In a forklift mast, each of two lift chains ends on the fixed outer stage, at a bracket on a cross tie of steel, 25 mm thick and 160 mm high. From the tie's front face, the chain's line lies 28 mm out; its M16 anchor bolt pulls straight up with 13 kN when the relief valve opens. A hose or cable runs up 30 mm to each side of the chain, at the same distance from the tie, in a rubber bush for a 22 mm hole. Moving mast parts pass 59 mm from the tie's face. The chain loads and unloads at every lift. The builder needs 200 a year.

The chain pulls 28 mm away from the tie, so the lug is a short cantilever. I make it a flat plate of S355, profile-cut and welded by its long edge to the tie.

It is 124 mm long at the weld and 20 mm thick. The bolt pulls at one point, and from its 24 mm nut the load spreads at about 45 degrees, so 24 + 2 x 28 = 80 mm of the weld carries it. The bending there is 13,000 x 28 / (80 x 20² / 6) = 68 MPa, low enough for a weld that is loaded at every lift.

The bolt's hole is 17.5 mm, with a 22 mm hole for a bush on each side, 30 mm away; 10 mm of steel remains between them. The plate stands 53 mm out, which leaves 14 mm in front of the bush holes and 6 mm to the parts that pass. Its two front corners are rounded to 10 mm.

The part in CadQuery (millimetres):

```python
"""Anchor lug. The tie's front face lies at X = 210, the chain's line at Y = 0; Z points up from the plate's middle."""

import cadquery as cq

PLATE = 20
OUTER_TIE_X = 210
CHAIN_R = 60
HOSE_BESIDE = 30
BUSH_HOLE = 22
PULLEY_X = 122
SIDES = (-1, 1)

result = (
    cq.Workplane("XY")
    .polyline([(157, -62), (OUTER_TIE_X, -62), (OUTER_TIE_X, 62), (157, 62)])
    .close()
    .extrude(PLATE / 2, both=True)
    .edges("|Z and <X")
    .fillet(10)
)

holes = [(17.5, [(PULLEY_X + CHAIN_R, 0)]), (BUSH_HOLE, [(PULLEY_X + CHAIN_R, s * HOSE_BESIDE) for s in SIDES])]

for d, places in holes:
    result = result.cut(cq.Workplane("XY").pushPoints(places).circle(d / 2).extrude(PLATE, both=True))
```
